Two round belts carry 100 mm wafers from a cassette to a spinner that turns them to their flat. This beam carries the belts' axles, the stops and the sensors.

- Datum: the spinner's axis, at the top of two support posts; y runs toward the cassette.
- Posts at y = 50 and 310 mm, each with M4 threads at x = ±12 mm.
- Axles 8 mm up, at y = -30 and 395.9 mm. Each runs in two flanged bearings, 4 x 9 x 4 mm with a 10.3 x 1 mm flange; the pulleys bear on them at x = ±20 mm.
- Wafers ride 18 mm up.
- The spinner's 28 mm pad rises through the beam.
- Two 4 mm pins stop the wafer centred on the spinner, 17° either side of the -y direction.
- M6 optical sensors look up at y = -49 and 200 mm.
- The motor's bracket hangs below, on M3 screws at y = -38 and -22 mm.
- The cassette's fork, 62 mm wide, closes at y = 408.9 mm.
- 120 a year.

Axles, stops and sensors keep their places on one beam, milled from aluminium 6061. It is 40 mm wide, 15 mm high and 464 mm long.

The width puts the bearings where the pulleys need them. It also leaves 5 mm of metal on each side of the 30 mm hole through which the spinner's pad rises.

The top lies 3 mm below the wafer. The post screws are sunk 7 mm, because an M4 head standing on the top would reach 19 mm and touch the wafer.

Each axle has one 9 mm bore reamed right through, so its two bearings line up. Counterbores of 11 x 1 mm take their flanges.

The stop pins press into holes 52 mm from the spinner's axis: the wafer's 50 mm radius plus the pin's 2 mm.

The rear end runs 8 mm past the axle and stays 5 mm clear of the closed end of the fork.

The part in build123d (millimetres):

```python
"""Send track."""

from functools import cache
from math import cos, dist, radians, sin
from build123d import *

ADD, CUT = Mode.ADD, Mode.SUBTRACT
UP, DOWN, RIGHT, LEFT, BACK, FRONT = (0, 0, 1), (0, 0, -1), (1, 0, 0), (-1, 0, 0), (0, 1, 0), (0, -1, 0)
TURN = {UP: Rot(0, 0, 0), DOWN: Rot(180, 0, 0), RIGHT: Rot(0, 90, 0), LEFT: Rot(0, -90, 0), BACK: Rot(-90, 0, 0), FRONT: Rot(90, 0, 0)}
STANDING = (Align.CENTER, Align.CENTER, Align.MIN)


def pm(half, middle=0):
    return middle - half, middle + half


def grid(us, vs):
    return [(u, v) for u in us for v in vs]


def polar(r, angle, about=(0, 0)):
    return about[0] + r * cos(radians(angle)), about[1] + r * sin(radians(angle))


def around(centres, pattern):
    return [(a + u, b + v) for a, b in centres for u, v in pattern]


def rect(x0, x1, y0, y1, r=0):
    return [(x0, y0, r), (x1, y0, r), (x1, y1, r), (x0, y1, r)]


def at_x(pattern, x):
    return [(x, y, z) for y, z in pattern]


def at_z(pattern, z):
    return [(x, y, z) for x, y in pattern]


def aim(points, way=UP, frames=(Location(),)):
    """Places at the points of each frame, their z axes along the way."""
    return [frame * Pos(*p) * TURN[way] for frame in frames for p in points]


CLEARANCE = {2: 2.4, 2.5: 2.9, 3: 3.4, 4: 4.5, 5: 5.5, 6: 6.6, 8: 9}
COUNTERBORE = {3: 6.5, 4: 8, 5: 10, 6: 11, 8: 15}
AXIS = (33, -160)
WAFER_D = 100
HAND_R, CHUCK_BEARING = 140, -40
HAND_AXIS = polar(-HAND_R, CHUCK_BEARING, AXIS)
PREALIGN = polar(HAND_R, CHUCK_BEARING + 240, HAND_AXIS)
NOSE_Y = 278
TRACK_Z = 838
TRACK_W = 40
TRACK_H = 15
AXLE_Z = 846
DRIVE_Y = -30
SEND_L = NOSE_Y - PREALIGN[1]
SEND_POSTS = grid([0], (50, 310))
POST_TOP_HOLES = grid(pm(12), [0])
BRACKET_HOLES = grid([0], pm(8, DRIVE_Y))
WAFER_STOPS, EDGE_SENSOR = [polar(WAFER_D / 2 + 2, a) for a in pm(17, 270)], (0, -49)
SEND_SENSOR = (0, 200)


def section(axis, at):
    return {"x": Plane.YZ.offset(at), "y": Plane.XZ.offset(-at), "z": Plane.XY.offset(at)}[axis]


def outline(points, plane=Plane.XY):
    """A sketch through the corners (u, v) or (u, v, radius)."""
    with BuildSketch(plane) as sketch:
        with BuildLine():
            Polyline(*[p[:2] for p in points], close=True)
        make_face()
        for r in sorted({p[2] for p in points if len(p) > 2 and p[2]}):
            fillet([v for v in sketch.vertices() if any(p[2:] == (r,) and dist(p[:2], (v.X, v.Y)) < 1e-4 for p in points)], r)
    return sketch.sketch


def push(sketch, length, axis, mode):
    extrude(sketch, length, dir={"x": RIGHT, "y": BACK, "z": UP}[axis], mode=mode)


def slab(points, start, end, axis="z", mode=ADD):
    """An outline extruded along an axis; it is drawn in (x, y), (x, z) or (y, z)."""
    push(outline(points, section(axis, start)), end - start, axis, mode)


def rods(d, length, points, way=UP, mode=ADD):
    with Locations(*aim(points, way)):
        Cylinder(d / 2, length, align=STANDING, mode=mode)


def disc(d, z0, z1, mode=ADD):
    rods(d, z1 - z0, [(0, 0, z0)], UP, mode)


def drill(d, depth, points, way=DOWN):
    rods(d, depth, points, way, CUT)


def bolt_holes(m, depth, points, way=DOWN, counterbore=0):
    drill(CLEARANCE[m], depth, points, way)
    if counterbore:
        drill(COUNTERBORE[m], counterbore, points, way)


def track_beam(front, length, posts):
    slab(rect(*pm(TRACK_W / 2), front, length + 8, 2), 0, TRACK_H)
    axles = grid((DRIVE_Y, length), [AXLE_Z - TRACK_Z])
    drill(9, TRACK_W, at_x(axles, TRACK_W / 2), LEFT)
    drill(11, 1, at_x(axles, TRACK_W / 2), LEFT)
    drill(11, 1, at_x(axles, -TRACK_W / 2), RIGHT)
    bolt_holes(4, TRACK_H, at_z(around(posts, POST_TOP_HOLES), TRACK_H), counterbore=7)
    drill(3, 9, at_z(BRACKET_HOLES, 0), UP)


@cache
def make_send_track():
    with BuildPart() as p:
        track_beam(-60, SEND_L, SEND_POSTS)
        disc(30, 0, TRACK_H, CUT)
        drill(4, 10, at_z(WAFER_STOPS, TRACK_H))
        drill(6, TRACK_H, at_z([EDGE_SENSOR, SEND_SENSOR], TRACK_H))
    return p.part


result = make_send_track()
```
